On each side of a robot's shoulder, one such part ties a reducer's standing carrier to the turret's cheek and carries the motor, so 800 a year are needed for 400 arms. Outwards from the cheek's face, the cheek offers a Ø400 bore and twelve M16 threads on a 454 circle; the carrier, Ø315.9, ends at 12 mm with twenty M16 threads on a 286 circle, while the reducer's Ø338 case turns round it up to 2 mm inside the cheek's face; and the motor, with a Ø114.3 pilot and four M12 screws on a 200 circle, must seat at 49 mm. Both bring a 3 mm O-ring in a groove of their own: the carrier in its end face, from Ø250 to Ø258, and the motor in its flange, from Ø125 to Ø133. The drive peaks at 21.4 kN m, the joint also bears some 9 kN of weight, and grease must stay in while dust and water stay out.

All the torque passes from one ring of screws to the other, so friction sizes the joint. At 80 kN a screw the outer ring holds 12 × 80 × 0.15 × 0.227 = 33 kN m and the inner one 20 × 80 × 0.15 × 0.143 = 34 kN m, both above 21.4.

The part is a thick disc, cast in ductile iron and then machined on its seats. An 8 mm spigot centres it in the cheek. A lip reaches 10 mm over the carrier and centres that, and it ends 4 mm short of the turning case.

On the carrier only a land outside Ø240 touches. Inside it the plate stands 4 mm clear, so the joint seats at its outer part, where the screws are. The carrier's O-ring presses on this land inside the ring of screws, and the motor's on the plate's outer face round the pilot, so the plate needs no groove to keep the grease in. The disc is 33 mm thick under the motor and 36 mm at the rim, where the heads are sunk 17 mm. Two M10 holes serve to fill and drain the grease.

CAD program (FreeCAD, mm):

```python
"""Shoulder plate. Z runs outwards along the shoulder's axis from the robot's middle plane, so the cheek's face lies at Z = 288; Y is up."""

import math
import FreeCAD as App
import Part
from FreeCAD import Vector

PITCH = {3: 0.5, 4: 0.7, 5: 0.8, 6: 1, 8: 1.25, 10: 1.5, 12: 1.75, 16: 2, 20: 2.5}
TAP_DRILL = {3: 2.5, 4: 3.3, 5: 4.2, 6: 5, 8: 6.8, 10: 8.5, 12: 10.2, 16: 14, 20: 17.5}
CLEARANCE = {3: 3.2, 4: 4.5, 5: 5.5, 6: 6.6, 8: 9, 10: 11, 12: 13.5, 16: 17.5, 20: 24}
COUNTERBORE = {5: 10, 6: 11, 8: 14, 10: 17, 12: 20, 16: 26, 20: 38}
WIDE_SLIP = 0.1
LEAD_IN = 1  # chamfer at the mouth of a milled seat


def polar(radius, angle):
    return radius * math.cos(math.radians(angle)), radius * math.sin(math.radians(angle))


def circle(radius, count, start=0):
    return [polar(radius, start + 360 * k / count) for k in range(count)]


def tapped(spots, level, size, thread, depth=None):
    """Tapped holes in a face that looks up; blind ones are drilled three pitches deeper."""
    depth = depth or thread + math.ceil(3 * PITCH[size])
    return [(spot, level, [(size, thread), (TAP_DRILL[size], depth)]) for spot in spots]


def passing(spots, level, size, depth, sink=0):
    """Clearance holes for screws, with a counterbore or spot face of depth sink."""
    wide = [(COUNTERBORE[size], sink)] if sink else []
    return [(spot, level, wide + [(CLEARANCE[size], depth)]) for spot in spots]


LARGE = {"pilot": 114.3, "circle": 100, "screw": 12}
CHEEK = 288
RING_D = 496
CHEEK_BORE = 400
CHEEK_SPOTS = circle(227, 12, 15)
CARRIER_FACE = 300
MOTOR_FACE = 337
PLATE_RIM = 324
PLATE_WEB = 318
CARRIER_PILOT = 316
CARRIER_SPOTS = circle(143, 20)
PLATE_LAND = 120  # inside it the plate stands clear of the carrier
SHOULDER_PLATE = [
    (0, CARRIER_FACE + 4),
    (PLATE_LAND - 4, CARRIER_FACE + 4),
    (PLATE_LAND, CARRIER_FACE),
    (CARRIER_PILOT / 2, CARRIER_FACE),
    (CARRIER_PILOT / 2, 290),
    (173, 290),
    (175, CHEEK - 8),
    ((CHEEK_BORE - WIDE_SLIP) / 2, CHEEK - 8),
    ((CHEEK_BORE - WIDE_SLIP) / 2, CHEEK),
    (RING_D / 2, CHEEK),
    (RING_D / 2 - 1, PLATE_RIM),
    (207, PLATE_RIM),
    (204, PLATE_WEB),
    (172, PLATE_WEB),
    (164, PLATE_RIM + 2),
    (162, MOTOR_FACE),
    (0, MOTOR_FACE),
]
PLATE_SEAT = [
    (0, MOTOR_FACE),
    (LARGE["pilot"] / 2 + LEAD_IN, MOTOR_FACE),
    (LARGE["pilot"] / 2, MOTOR_FACE - LEAD_IN),
    (LARGE["pilot"] / 2, CARRIER_FACE),
    (0, CARRIER_FACE),
]
PLATE_RIM_HOLES = passing(CHEEK_SPOTS, PLATE_RIM, 16, PLATE_RIM - CHEEK, 17)
PLATE_CARRIER_HOLES = passing(CARRIER_SPOTS, MOTOR_FACE, 16, MOTOR_FACE - CARRIER_FACE)
PLATE_GAPS, PLATE_NIPPLE, PLATE_DRAIN = (90, 210, 330), (0, 112), (0, -112)
PLATE_HOLES = (
    PLATE_RIM_HOLES
    + PLATE_CARRIER_HOLES
    + tapped(circle(LARGE["circle"], 4, 45), MOTOR_FACE, LARGE["screw"], 22)
    + tapped([PLATE_NIPPLE, PLATE_DRAIN], MOTOR_FACE, 10, 12, 33)
    + tapped([polar(229, g + a) for g in PLATE_GAPS for a in (22.5, 37.5, 52.5, 60, 67.5, 82.5, 97.5)], PLATE_RIM, 10, 15)
)


def revolved(points):
    """(radius, level) points turned about the Z axis."""
    wire = Part.makePolygon([Vector(r, 0, z) for r, z in points + points[:1]])
    return Part.Face(wire).revolve(Vector(0, 0, 0), Vector(0, 0, 1), 360)


def drill(holes):
    """Threads stand plain at their major diameter."""
    tools = []
    for (x, y), level, steps in holes:
        points = [(0, level)]
        start = 0
        for d, depth in steps:
            points += [(d / 2, level - start), (d / 2, level - depth)]
            start = depth
        points.append((0, level - start))
        tools.append(revolved(points).translated(Vector(x, y, 0)))
    return tools


def shoulder_plate_casting():
    top, bottom = PLATE_RIM + 1, PLATE_WEB
    half = 20 - (top - bottom) * math.tan(math.radians(20))
    section = [(-20, top), (-half, bottom), (half, bottom), (20, top), (-20, top)]
    wire = Part.makePolygon([Vector(195, y, z) for y, z in section])
    gap = Part.Face(wire).extrude(Vector(260 - 195, 0, 0))
    gaps = [gap.rotated(Vector(0, 0, 0), Vector(0, 0, 1), angle) for angle in PLATE_GAPS]
    return revolved(SHOULDER_PLATE).cut(gaps).removeSplitter()


casting = shoulder_plate_casting()
part = casting.cut(revolved(PLATE_SEAT))
part = part.cut(drill(PLATE_HOLES))

result = part.removeSplitter()
Part.show(result)
```
